Please design the front towing and lashing point of a tracked beach machine. There is one on each side of the hull, 240 a year in all.

It takes a standard 2 t shackle, so count on 20 kN along the machine. Give it a 26 mm hole, with its centre 30 mm ahead of the bow's face so that it hangs free, and 45 mm below the deck's top. The hull's side is flat 5 mm steel that ends at the bow. The rubber track runs beside it, and its top is 91 mm below the hole's centre. The spot gets sand, salt water and knocks from chains.

A pull along the machine is best fed into the hull's side in its own plane. So this is a flat plate laid against the side and welded round its edge, with its nose standing out past the bow.

The nose has 30 mm radius round the 26 mm hole, so 17 mm of metal remains on each side. At 10 mm thickness, 20 kN gives 20,000 / (2 x 17 x 10) = 59 N/mm², which leaves S355 plenty for a jerk. The plate runs back 90 mm from the hole to a 20 mm end radius, and 80 mm of it lies on the hull for the weld. The rounded, tapering outline has no corner where a weld would have to stop. The lower edge stays 61 mm above the track.

Laser cutting makes it in one pass with no bending. It is painted with the hull.

The model, in FreeCAD:

```python
"""Tow eye. It is welded flat on the hull's side.

y runs forward, with the bow's face at BOW_Y; z runs up from the ground, with the deck's top at 515.
"""

import math
import FreeCAD as App
import Part
from FreeCAD import Vector

BOW_Y = 2540
SHACKLE_D = 26
SHACKLE_R = 30
BOW_EYE = (BOW_Y + 30, 470)
TOW_EYE_L = 90
TOW_EYE_T = 10


def hull(y1, r1, y2, r2, z):
    """The face within a taut line round two circles at height z, the first one forward."""
    angle = math.acos((r2 - r1) / (y1 - y2))
    out_y, out_z = math.cos(angle), math.sin(angle)
    low1 = Vector(0, y1 + r1 * out_y, z - r1 * out_z)
    top1 = Vector(0, y1 + r1 * out_y, z + r1 * out_z)
    low2 = Vector(0, y2 + r2 * out_y, z - r2 * out_z)
    top2 = Vector(0, y2 + r2 * out_y, z + r2 * out_z)
    edges = [
        Part.Arc(low1, Vector(0, y1 + r1, z), top1).toShape(),
        Part.LineSegment(top1, top2).toShape(),
        Part.Arc(top2, Vector(0, y2 - r2, z), low2).toShape(),
        Part.LineSegment(low2, low1).toShape(),
    ]
    return Part.Face(Part.Wire(edges))


y, z = BOW_EYE
eye = hull(y, SHACKLE_R, y - TOW_EYE_L, 20, z).extrude(Vector(TOW_EYE_T, 0, 0))
eye = eye.cut(Part.makeCylinder(SHACKLE_D / 2, TOW_EYE_T + 2, Vector(-1, y, z), Vector(1, 0, 0)))

result = eye
Part.show(result)
```
